- Body of a one-hand lab pipette: thumb on top, fingers round it, its weight on the index finger. 50,000 a year.
- Heights are from the grip's lower end, on the piston's axis.
- Volume screw: 8 mm, 0.8 mm pitch. A 9 mm flange on its foot must stop at 24.
- Counter: 18.4 mm across, stands at 38.5, 23.7 tall, read from the front. A 6.4 mm wide lug at its rear reaches 11.6 mm from the axis. A catch at its front, its top at 60.4, holds under the top of the display window.
- Thumbwheel: 18 mm across, between 62 and 96, turned from either side.
- Stop seat: 13.1 mm disc, sprung up against a stop at -3.1. A 9.2 mm piston head moves above it.
- Tip holder: 15.6 mm flange, clamped at -10.5 by an M17 x 1 nut.
- Ejector: 3 mm rod, 16.5 mm behind the axis. Its spring stands at 46. A 9 mm button presses it down 6 mm, until its 7 mm washer stops at 72.6. A head, its top at 10.5, clips to the rod's lower end from the side.
- Loads: 450 N up the screw (estimate), 300 N at its end stop, 30 N from the thumb.
- Wiped with 70% ethanol.
- Room: 60 mm front to back, 28 mm wide.

The screw's thread carries the largest load, so I started there. The deck under the counter is 2.5 mm thick, room for only three turns of thread. A boss carries the thread down to 24 mm, giving 14.5 mm of engagement: 450 / (π × 8 × 14.5 / 2) = 2.5 MPa. The boss's end is also the screw's stop, at 300 / 13.4 = 22 MPa.

I chose PVDF because it stands ethanol, and injection moulding because an unscrewing core forms the thread directly. At 50,000 a year that saves a threaded insert in each handle.

Four ribs in the lower bore end at -3.1 mm and stop the seat, while the piston head passes between them. The flanks are cut in to 7.5 mm from the axis, so the wheel stands 1.5 mm proud for a gloved finger. A hook reaches 26.4 mm forward over the index finger, which takes the thumb's push.

The deep cores have 0.55° of draft. The rear of the grip is hollowed from below, since a thick section would sink.

CAD program (CadQuery, mm):

```python
"""Handle."""

import cadquery as cq
from math import radians, tan

DRAFT = 0.55
LEAN = tan(radians(DRAFT))
SCREW_D = 8
BLOW_OUT = 5
ROD_D = 3
LATCH_PLAY = 0.25
GRIP = [(0, 10.7, 21.5), (30, 11, 23.1), (62, 11.65, 25.8), (72, 11.8, 25.8)]
SHOULDER = [GRIP[-1], (84, 12, 25.8), (85.2, 12.1, 25), (86, 12.2, 11.8)]
HOOK = [SHOULDER[-1], (91, 12.8, 11.8, 0.12), (95.2, 17, 11.8, 0.15), (96, 26.4, 11.8, 0.12)]
LIP = [HOOK[-1], (102, 26.2, 11.6)]
TOP_LINE = [(-27, 101.1), (-12, 98.1), (-2, 96.5), (6, 95.7), (9.5, 94.7), (12, 92.8)]
CREASE = [(-17, 95.2), (-4.5, 94.2), (1.5, 92.8), (6, 89), (7, 85)]
HEAD_R, FLANK_Y = 11.8, 7.5
SILL, LINTEL, WINDOW_W = 63, 86.5, 16.3
PANEL_X, PANEL_Z, PANEL_DEPTH = (-6, 2), (7, 57), 0.5
GROOVES, GROOVE_Z, GROOVE_PITCH, GROOVE_H = 5, 9.4, 10.9, 3.3
SPIGOT_D = 17
SPIGOT_L = 10.5
NECK_D = 16.3
NECK_L = 2.5
DECK, DECK_T, BOSS_END, BOSS_D, RIB_R = 38.5, 2.5, 24, 10.6, 4.6
WHEEL_BORE, SPRING_BORE, SLOT_W = 18.2, 13.6, 6.6
DISPLAY_W, DISPLAY_H = 7, 20
EJECT_X = 16.5
EJECT_D = 9
EJECT_TRAVEL = 6
EJECT_DECK, EJECT_DECK_T, GUARD_X, GUARD_Y = 46, 2.5, 14.9, 2.65
WASHER_T = 0.5
MODULE = 0.6
DRUM_TEETH = 20
PINION_TEETH = 8
AXLE_X = MODULE * (DRUM_TEETH + PINION_TEETH) / 2
FRAME_H = 21.9
PILOT_L = 1.2
SEAT_T = 1.2
SOCKET_L = 7
CLIP_WEB = 1.2
KNOB_L = 4.5
CLIP_NECK_L = 1.4
CLIP_H = SOCKET_L + CLIP_WEB + KNOB_L + CLIP_NECK_L - 0.15
CIRCLIP_T = 0.4
HANDLE_Z = 163.5
CLIP_Z = 160
THUMB_Z = 243
SPIGOT_Z = HANDLE_Z - SPIGOT_L
SEAT_Z = SPIGOT_Z + PILOT_L + BLOW_OUT
CIRCLIP_Z = (HANDLE_Z + EJECT_DECK - EJECT_DECK_T - CIRCLIP_T, THUMB_Z - CIRCLIP_T)
WASHER_Z = CIRCLIP_Z[1] - WASHER_T


def outline(*corners):
    """A sketch through corners (u, v), or (u, v, radius) where it is rounded."""
    points = [cq.Vector(c[0], c[1], 0) for c in corners]
    sketch = cq.Sketch().face(cq.Wire.makePolygon(points, close=True))
    for u, v, radius in (c for c in corners if len(c) > 2):
        sketch = sketch.vertices(cq.selectors.NearestToPointSelector((u, v, 0))).fillet(radius).reset()
    return sketch


def drafted(d, z0, z1, x=0):
    """A round core or boss of diameter d at z0 that narrows toward z1."""
    h = abs(z1 - z0)
    direction = cq.Vector(0, 0, 1 if z1 > z0 else -1)
    return cq.Workplane(obj=cq.Solid.makeCone(d / 2, d / 2 - LEAN * h, h, cq.Vector(x, 0, z0), direction))


def wedge(x0, x1, width, z0, z1):
    """A rectangular core or rib, of these sizes at z0, that narrows toward z1."""
    less = 2 * LEAN * abs(z1 - z0)
    return (
        cq.Workplane("XY", origin=((x0 + x1) / 2, 0, z0))
        .rect(x1 - x0, width)
        .workplane(offset=z1 - z0)
        .rect(x1 - x0 - less, width - less)
        .loft(ruled=True)
    )


def egg(z, front, rear, fall=0, half=None):
    """Control points of a section's quarters: widest at the piston's axis, round on a short reach, fuller on a long one."""
    half = half or min(front, rear, HEAD_R)
    quarters = [[(0, y), (k * x, y), (x, k * y), (x, 0)]
                for x in (rear, -front) for k in [0.66 if abs(x) > 18 else 0.55] for y in (half, -half)]
    return [[cq.Vector(x, y, z - fall * (x + front)) for x, y in quarter] for quarter in quarters]


def between(rows, t):
    """Control points of the curve at t (0 to 1) across a Bezier patch with these rows of control points."""
    while len(rows) > 1:
        rows = [[p + (q - p) * t for p, q in zip(a, b)] for a, b in zip(rows, rows[1:])]
    return rows[0]


def rim(quarters):
    """The closed wire round a section, from the control points of its quarters."""
    a, b, c, d = quarters
    return cq.Wire.assembleEdges([cq.Edge.makeBezier(points) for points in (a, b[::-1], d, c[::-1])])


def blend(*bands):
    """The solid inside bands of egg sections."""
    faces = [cq.Face.makeFromWires(rim(egg(*row))) for row in (bands[0][0], bands[-1][-1])]
    for band in bands:
        straight = len(band) == 2
        steps = 1 if straight else 20
        patches = list(zip(*[egg(*row) for row in band]))
        rims = [rim([between(patch, i / steps) for patch in patches]) for i in range(steps + 1)]
        faces += [f for f in cq.Solid.makeLoft(rims, straight).Faces() if f.geomType() != "PLANE"]
    return cq.Workplane(obj=cq.Solid.makeSolid(cq.Shell.makeShell(faces)))


def handle_outside():
    """The handle before its cores."""
    # the top falls from the hook to the rear
    above = (
        cq.Workplane("XZ")
        .spline(TOP_LINE)
        .lineTo(TOP_LINE[-1][0], 110)
        .lineTo(TOP_LINE[0][0], 110)
        .close()
        .extrude(15)
    )
    body = blend(GRIP, SHOULDER, HOOK, LIP).cut(above).cut(above.mirror("XZ"))
    body = body.faces("%EXTRUSION").edges().filter(lambda e: abs(e.Center().y) > 1).fillet(0.8)
    body = body.faces("<Z").edges().fillet(0.4)

    # on the near side: flank, cheek, wheel window, name panel and grip grooves
    flank = outline((-14, SILL - 1), (-FLANK_Y, SILL + 1, 0.8), (-FLANK_Y, LINTEL - 2.5, 3), (-10.6, LINTEL + 0.5, 1.5),
                    (-12.2, 97), (-14, 97))
    hollows = cq.Workplane("YZ", origin=(-30, 0, 0)).placeSketch(flank).extrude(60)
    hollows = hollows.union(cheek()).union(wheel_window()).union(name_panel())
    for k in range(GROOVES):
        hollows = hollows.union(groove(GROOVE_Z + k * GROOVE_PITCH))
    body = body.cut(hollows).cut(hollows.mirror("XZ"))

    spigot = (
        cq.Workplane("XZ")
        .polyline([(0, 0), (NECK_D / 2, 0), (NECK_D / 2, -NECK_L + 0.3), (SPIGOT_D / 2, -NECK_L), (SPIGOT_D / 2, 0.5 - SPIGOT_L),
                   (SPIGOT_D / 2 - 0.5, -SPIGOT_L), (0, -SPIGOT_L)])
        .close()
        .revolve(360, (0, 0, 0), (0, 1, 0))
    )
    return body.union(spigot)


def wheel_window():
    """The window at the wheel's side, slightly flared."""
    depth = 14
    inner, outer = [
        cq.Sketch().rect(WINDOW_W - 0.2 + 2 * flare, LINTEL - SILL - 0.2 + 2 * flare).vertices().fillet(2.5 + flare).reset()
        for flare in (0, depth * tan(radians(1)))
    ]
    return (
        cq.Workplane("XZ", origin=(0, 0, (SILL + LINTEL) / 2))
        .placeSketch(inner, outer.moved(cq.Location(cq.Vector(0, 0, depth))))
        .loft(ruled=True)
    )


def name_panel():
    """A shallow panel with sloped walls that follows the grip."""
    depth = 5
    flare = 2 * depth * tan(radians(25))
    w, h = PANEL_X[1] - PANEL_X[0], PANEL_Z[1] - PANEL_Z[0]
    return (
        cq.Workplane("XZ", origin=(sum(PANEL_X) / 2, -8, sum(PANEL_Z) / 2))
        .rect(w, h)
        .workplane(offset=depth)
        .rect(w + flare, h + flare)
        .loft(ruled=True)
        .cut(blend(GRIP).translate((0, PANEL_DEPTH, 0)))
    )


def cheek():
    """A shallow scoop under a crease that sweeps from the hook down to the window's rear corner."""
    side = (
        cq.Workplane("XZ", origin=(0, -6, 0))
        .spline(CREASE)
        .lineTo(CREASE[0][0], CREASE[-1][1])
        .close()
        .val()
    )
    floor = blend([(84, 22, 12.4, 0, 12.1), (97, 28, 10.6, 0, 10.7)])
    scoop = cq.Solid.extrudeLinear(cq.Face.makeFromWires(side), cq.Vector(0, -8, 0.3))
    return cq.Workplane(obj=scoop).cut(floor)


def groove(z):
    """A grip groove with sloped walls, along an arc that dips under the handle's side and runs out at both ends."""
    skin = cq.Edge.makeBezier(egg(z, GRIP[0][1] + 0.013 * z, GRIP[0][2] + 0.06 * z)[1])
    path = cq.Edge.makeThreePointArc(
        *[skin.positionAt(along) + cq.Vector(0, depth, 0) for along, depth in ((0.14, -0.2), (0.5, 0.8), (0.88, -0.4))]
    )
    floor, rim_h = GROOVE_H / 2 - 0.4, GROOVE_H / 2 + 1.2
    start = path.positionAt(0)
    across = cq.Plane(start, start - path.arcCenter(), path.tangentAt(0))
    return (
        cq.Workplane(across)
        .polyline([(0, -floor), (2, -rim_h), (2, rim_h), (0, floor)])
        .close()
        .sweep(path, transition="transformed")
    )


def handle_upper_core():
    """Room for counter, wheel and ejector button, and the tray of the hook."""
    top, stop = 104, WASHER_Z - EJECT_TRAVEL - HANDLE_Z
    core = (
        drafted(WHEEL_BORE + 2 * LEAN * (top - DECK), top, DECK)
        .union(drafted(SLOT_W + 2 * LEAN * (top - DECK), top, DECK, AXLE_X))
        .union(wedge(0, EJECT_X - 1, SLOT_W + 1.4, top, EJECT_DECK))
        .union(drafted(EJECT_D + 0.8, top, EJECT_DECK, EJECT_X))
    )
    rib = wedge(2.5, 6, 1.8, EJECT_DECK, stop)
    for angle in (-90, 0, 90):  # ribs that stop the ejector's washer
        core = core.cut(rib.rotate((0, 0, 0), (0, 0, 1), angle).translate((EJECT_X, 0, 0)))
    core = core.union(drafted(ROD_D + 0.3, EJECT_DECK, EJECT_DECK - EJECT_DECK_T, EJECT_X))
    tray = blend([(89, 24.2, 5, 0, 9), (top, 24.5, 5, 0, 9.3)])
    side = outline((-26, 99), (-15, 95.5, 12), (-7, 89.5), (6, 89.5), (6, top), (-26, top))
    return core.union(tray.intersect(cq.Workplane("XZ", origin=(0, -12, 0)).placeSketch(side).extrude(-24)))


def guard_rib(top):
    """It stands beside the ejector's head, which can be unclipped only while the button is held down."""
    end = CLIP_Z + CLIP_H - EJECT_TRAVEL - HANDLE_Z + 0.3
    rib = wedge(GUARD_Y - LEAN * (top - end), 10, 2.4, top, end)
    lead_in = (
        cq.Workplane("XZ", origin=(0, -2, 0))
        .polyline([(0, end - 1), (GUARD_Y + 1.5, end - 1), (GUARD_Y - 0.5, end + 2), (0, end + 2)])
        .close()
        .extrude(-4)
    )
    return rib.cut(lead_in).rotate((0, 0, 0), (0, 0, 1), -90).translate((GUARD_X, 0, 0))


def handle_lower_core():
    """Room for the piston's springs and the ejector's head, and the screw's thread."""
    roof, high, floor = DECK - DECK_T, SILL - 2.5, EJECT_DECK - EJECT_DECK_T

    # the pocket leaves a wall round each of the other rooms
    pocket = blend(*[[(z, 5, 20.2 - LEAN * z, 0, 9 - LEAN * z) for z in band] for band in ((0, floor), (floor, high))])
    for room in (drafted(SPRING_BORE + 4.2, high, 0), drafted(WHEEL_BORE + 3.4, high, roof), drafted(SLOT_W + 2.8, high, roof, AXLE_X),
                 wedge(0, 24, SLOT_W + 3.2, high, floor), wedge(GUARD_X - 0.6, 24, 24, high, floor)):
        pocket = pocket.cut(room)
    rear = (
        cq.Workplane("XZ", origin=(0, -15, 0))
        .polyline([(6.5 - LEAN, -1), (30, -1), (30, high + 1), (6.5 + LEAN * (high + 1), high + 1)])
        .close()
        .extrude(-30)
    )
    pocket = pocket.intersect(rear).cut(guard_rib(high))

    core = drafted(SPRING_BORE, -SPIGOT_L, roof).cut(drafted(BOSS_D, roof, BOSS_END))
    rib = wedge(RIB_R, 8, 2, roof, SEAT_Z + SEAT_T - HANDLE_Z)
    for angle in (0, 90, 180, 270):  # ribs whose ends carry the stop seat; upside down, the 10.2 mm skirt under its disc can't enter between them
        core = core.cut(rib.rotate((0, 0, 0), (0, 0, 1), angle))
    return core.union(cq.Workplane("XY").circle(SCREW_D / 2).extrude(DECK)).union(pocket)


def display_window():
    """The flared opening at the front through which the drums are read."""
    return (
        cq.Workplane("YZ", origin=(-7, 0, DECK + FRAME_H + LATCH_PLAY - DISPLAY_H / 2))
        .rect(DISPLAY_W - 1.5, DISPLAY_H)
        .workplane(offset=-6)
        .rect(DISPLAY_W + 2.5, DISPLAY_H + 0.2)
        .loft(ruled=True)
    )


handle = handle_outside()
for room in (handle_upper_core(), handle_lower_core(), display_window()):
    handle = handle.cut(room)

result = handle
```
